Design the shaft that carries a roll of film on a bench machine. The roll may weigh 50 kg, and the two cones that grip its core add 6 kg.

The shaft lies in two posts with inner faces 380 mm apart, each 15 mm thick. Each has a U-shaped seat, open at the top and 20 mm wide, lined with a dry lubricating film. The shaft turns there slowly, without grease, and is lifted straight out to change rolls. End play should be about 1 mm in all. Sprung nylon pins press on it from the side, at half the posts' thickness, as a brake.

The cones have a 30 mm bore, slide on from either end and are clamped anywhere along the shaft, so it has to stay smooth. We build 60 machines a year.

Clamped cones and dry-film seats both want a smooth surface that doesn't rust: 303 bar, turned, ground and passivated.

The body is 29.9 mm across, so the cones slide with 0.1 mm of play. Chamfers of 1.5 mm lead them on. It is 379 mm long, which leaves 0.5 mm at each post, and its shoulders limit the end play.

The journals are 19.84 mm across, to run loosely in the 20 mm seats. They end 1 mm outside the posts, for 412 mm overall.

Roll, cones and shaft put about 285 N on each seat. As a central load that gives 285 × 197.5 / 2,624 = 21 MPa in the body. At the journal's shoulder, 8 mm from the seat's middle, it is 285 × 8 / 767 = 3 MPa.

The model, in OpenSCAD:

```openscad
// Unwind shaft.

$fn = 96;

SLIDE_PLAY = 0.1;
END_PLAY = 0.5;
POST_Y = 190;
UNWIND_T = 15;
SHAFT_D = 30;
SEAT_D = 20;
SHAFT_PROUD = 1;
SHAFT_EDGE = 0.5;
// the journals run on a bonded PTFE film in the hard anodised seats
SEAT_PLAY = 0.16;
LEAD_IN = 1.5;

// Alike at both ends; reach is how far it goes from the middle.
module step(d, reach, edge) {
    r = d / 2;
    rotate_extrude()
        polygon([
            [0, -reach],
            [r - edge, -reach],
            [r, -reach + edge],
            [r, reach - edge],
            [r - edge, reach],
            [0, reach]
        ]);
}

module shaft() {
    union() {
        step(SHAFT_D - SLIDE_PLAY, POST_Y - END_PLAY, LEAD_IN);
        step(SEAT_D - SEAT_PLAY, POST_Y + UNWIND_T + SHAFT_PROUD, SHAFT_EDGE);
    }
}

shaft();
```
